Nine of these hold the two halves of a steel ball cage together for the life of the bearing, so the yearly need is 1.8 million. Each passes through two flats of 0.8 mm strip that lie against each other, in holes of 1.6 mm, and the flat ends 1.9 mm from the hole's centre, where the ball pockets begin to rise. The cage turns in grease at up to 600 rpm, its joints see only small, changing pushes from the balls, and the seals lie 7.5 mm to each side of the joint.

At 1.8 million a year the piece has to come off a heading machine, cut from wire with one head formed. The second head is set on the cage. That needs a soft steel, so it's C10C.

The shank is 1.5 mm thick, which drops into the 1.6 mm hole and swells to fill it when the rivet is set. It grips 1.6 mm, the two strips together. Both heads are round, 2.8 mm across and 0.9 mm high. That leaves 0.5 mm to the start of the pockets' curve, so the head sits flat.

One head holds about 3.15 mm³ of steel. With what fills the hole, the tail must stand about 2 mm out of the cage before it's set. The finished heads end 1.7 mm from the joint, far from the seals.

The part in OpenSCAD (millimetres):

```openscad
// Rivet. As set, with a round head on each side of the cage.

$fn = 96;

CAGE_T = 0.8;
RIVET_D = 1.5;
RIVET_HEAD_D = 2.8;
RIVET_HEAD_HEIGHT = 0.9;
RIVET_HEAD_R = (pow(RIVET_HEAD_D, 2) / 4 + pow(RIVET_HEAD_HEIGHT, 2)) / (2 * RIVET_HEAD_HEIGHT);

module rivet() {
    centre_z = CAGE_T + RIVET_HEAD_HEIGHT - RIVET_HEAD_R;
    rim_angle = acos(RIVET_HEAD_D / 2 / RIVET_HEAD_R);
    steps = 24;

    // From the shank out to the rim, then over the head to the axis
    upper = concat(
        [[RIVET_D / 2, CAGE_T], [RIVET_HEAD_D / 2, CAGE_T]],
        [for (i = [1 : steps - 1])
            let (a = rim_angle + (90 - rim_angle) * i / steps)
            [RIVET_HEAD_R * cos(a), centre_z + RIVET_HEAD_R * sin(a)]],
        [[0, CAGE_T + RIVET_HEAD_HEIGHT]]
    );
    lower = [for (i = [len(upper) - 1 : -1 : 0]) [upper[i][0], -upper[i][1]]];

    rotate_extrude()
        polygon(concat(upper, lower));
}

rivet();
```
